We need the nut that presses down the packing of a small needle valve, 300 a year.

Take distances along the stem from the nut's own lower face, as first tightened. The valve's bonnet has an external M16 x 1.5 thread and reaches 10.5 mm into the nut. Out of the bonnet stands a steel gland ring, 10.9 mm outside and 6.1 mm inside, with its top at 15.5 mm; that is the face to press. The stem, 5.97 mm, passes through the middle, turns and slides by 3 mm, and must not touch. The hand bar's underside is 33 mm up when the valve is shut. As the packing wears, the nut goes down by up to 2 mm. A thin nut below locks it, and a 19 mm spanner turns both. Indoor air, up to 80 °C.

This is a cap nut, turned from 19 mm hexagon bar in 304, the threaded end first. The thread is cut with a single point, so it is full to its end in a blind hole.

The thread is 14 mm long. The bonnet fills 10.5 mm of it, which leaves 3.5 mm for the 2 mm of follow-up. Behind it a 14.5 mm bore ends in a flat floor at 15.5 mm, which presses on the gland ring's top. The stem's hole is 6.5 mm, about 0.26 mm clear all round, so the gland guides the stem and the nut never rubs.

The hexagon runs from 2.5 to 17 mm. Below it is a round skirt of 18.4 mm for the locknut to bear on, and above it a 17 mm neck. The whole nut is 26.5 mm long and stays 6.5 mm under the hand bar.

The part in CadQuery (millimetres):

```python
"""Packing nut."""

import math
import cadquery as cq

EDGE = 0.3  # broken edges
PLAY = 0.1  # takes the chamfering profile past the hexagon's corners, on diameter
BONNET_D = 16
BONNET_PITCH = 1.5
BOX_FLOOR = 21
WASHER_L = 1.5
PACKING_L = 4.5
GLAND_L = 8
NUT_AF = 19
LOCKNUT_AT = 15.5
LOCKNUT_L = 4
NUT_AT = LOCKNUT_AT + LOCKNUT_L
NUT_L = 26.5
NUT_SKIRT_L = 2.5
NUT_HEX_TOP = 17
NUT_NECK_D = 17
NUT_DEPTH = BOX_FLOOR + WASHER_L + PACKING_L + GLAND_L - NUT_AT
NUT_BORE, NUT_SINK = 6.5, 1
NUT_THREAD_L = 14


def rod(d, start, end):
    return cq.Workplane("XY", origin=(0, 0, start)).circle(d / 2).extrude(end - start)


def turned(*points):
    """Revolves (diameter, height) points about the Z axis."""
    outline = [(0, points[0][1]), *[(d / 2, z) for d, z in points], (0, points[-1][1])]
    return cq.Workplane("XZ").polyline(outline).close().revolve(360, (0, 0, 0), (0, 1, 0))


def hexagon(af, start, end):
    """A hexagon with its corners chamfered at 30 degrees."""
    face, corners = af - 2 * EDGE, af / math.cos(math.radians(30))
    rise = (corners - face) / 2 * math.tan(math.radians(30))
    return (
        cq.Workplane("XY", origin=(0, 0, start))
        .polygon(6, corners)
        .extrude(end - start)
        .intersect(turned((face, start), (corners + PLAY, start + rise), (corners + PLAY, end - rise), (face, end)))
    )


skirt = NUT_AF - 2 * EDGE
nut = (
    rod(skirt, 0, NUT_SKIRT_L)
    .union(hexagon(NUT_AF, NUT_SKIRT_L, NUT_HEX_TOP))
    .union(rod(NUT_NECK_D, NUT_HEX_TOP, NUT_L))
    .cut(rod(NUT_BORE, 0, NUT_L))
    .cut(rod(BONNET_D - BONNET_PITCH, 0, NUT_DEPTH))
    .cut(rod(BONNET_D, 0, NUT_THREAD_L))
)
nut = nut.faces(">Z").edges(cq.selectors.RadiusNthSelector(-1)).chamfer(2 * EDGE)
nut = nut.faces(">Z").edges(cq.selectors.RadiusNthSelector(0)).chamfer(NUT_SINK)
nut = nut.faces("<Z").edges().chamfer(EDGE)

result = nut
```
